- Closes an unused hydraulic manifold station; keeps four ports sealed and separate.
- Positions in mm, looking at the sealing side, x right, y up from F1:
  - Screws: F1 (0, 0), F2 (40.5, -0.75), F3 (40.5, 31.75), F4 (0, 31).
  - Ports, 7.5 across: P (21.5, 25.9), A (12.7, 15.5), T (21.5, 5.1), B (30.2, 15.5).
  - Orientation pin: (33, 31.75).
- The manifold face is plain. Each port gets a 9.25 x 1.78 O-ring.
- The 1/8 x 3/8 in spring pin is held here and enters a 4 mm deep manifold hole.
- Screws: M5 x 22 or 10-24 x 7/8 in, heads 7.9 to 8.5 mm across, 6 kN each, engaging at least 9.5 mm.
- Oil: 207 bar in any or all ports, -20 to 80 °C.
- Room: 56 x 50 mm, centred on the screws. Mass: 100 g at most.
- 4,000 a year.

The screws limit the thickness: 22 mm less 9.5 mm of engagement leaves 12.5 mm. Half-inch bar skimmed on both faces gives 12.2 mm. In steel the plate would weigh about 200 g; in 6061-T6 it weighs 69 g.

I saw it from 1 3/4 in flat bar and mill it in two set-ups. The sealing face comes last, together with every pocket and hole, so they share one zero.

Each ring sits in a blind 12.7 mm pocket that holds it by its outside. The 1.35 mm depth squeezes it 24% once the faces meet. Oil pushes the ring outward, so no inner wall is needed. The thinnest web between pockets is 0.86 mm. As a strip fixed at its foot, with pressure on one side, it sees about 153 MPa against a yield of 240.

The 5.56 mm bolt holes pass both screws. The 3.175 mm pin hole is 6.35 mm deep, so the pin stands 3.2 mm out and clears the floor of the manifold's hole.

The part in CadQuery (millimetres):

```python
"""Cover plate. Blanks one valve station of a parallel manifold. Outer face on z = 0, sealing face up."""

from math import radians, tan
import cadquery as cq

INCH = 25.4
LENGTH = 2 * INCH
WIDTH = 1.75 * INCH  # the width of the flat bar: the long sides stay as extruded
THICKNESS = 12.2  # 1/2 in bar, skimmed on both faces
BOLTS = {"F1": (0, 0), "F2": (40.5, -0.75), "F3": (40.5, 31.75), "F4": (0, 31)}
PORTS = {"P": (21.5, 25.9), "A": (12.7, 15.5), "T": (21.5, 5.1), "B": (30.2, 15.5)}
PIN = (33, 31.75)
F1 = cq.Vector(-BOLTS["F2"][0] / 2, -BOLTS["F4"][1] / 2)  # centres the bolts on the plate
BOLT_D = 7 / 32 * INCH  # clearance for M5 or 10-24 socket cap screws
POCKET_D = INCH / 2  # holds an AS568-012 O-ring, 9.25 x 1.78, by its outside
POCKET_DEPTH = 1.35  # squeezes the ring 24% when the plate meets the manifold
PIN_D = INCH / 8  # grips an ASME B18.8.2 spring pin, 1/8 x 3/8 in
PIN_DEPTH = INCH / 4  # the longest pin stands 3.7, clear of the floor of the manifold's 4 deep hole
DRILL_ANGLE = 118  # floor of the pin hole
BOLT_PLACES = [F1 + cq.Vector(*bolt) for bolt in BOLTS.values()]
POCKET_PLACES = [F1 + cq.Vector(*port) for port in PORTS.values()]
PIN_PLACE = F1 + cq.Vector(*PIN)


def drill_point(d):
    """Height of the cone that a drill of diameter d leaves."""
    return d / 2 / tan(radians(DRILL_ANGLE / 2))


plate = (
    cq.Workplane("XY")
    .box(LENGTH, WIDTH, THICKNESS, centered=(True, True, False))  # drawn sharp; the mill breaks all edges 0.1 to 0.2
    .faces(">Z")
    .workplane(origin=(0, 0, THICKNESS))
    .pushPoints(BOLT_PLACES)
    .hole(BOLT_D)  # through to a plain outer face
    .pushPoints(POCKET_PLACES)
    .hole(POCKET_D, POCKET_DEPTH)
)

pin_hole = (
    cq.Workplane("XZ", origin=(PIN_PLACE.x, PIN_PLACE.y, THICKNESS))
    .polyline([
        (0, 0),
        (PIN_D / 2, 0),
        (PIN_D / 2, -PIN_DEPTH),
        (0, -PIN_DEPTH - drill_point(PIN_D)),
    ])
    .close()
    .revolve(360, (0, 0), (0, 1))
)

result = plate.cut(pin_hole)
```
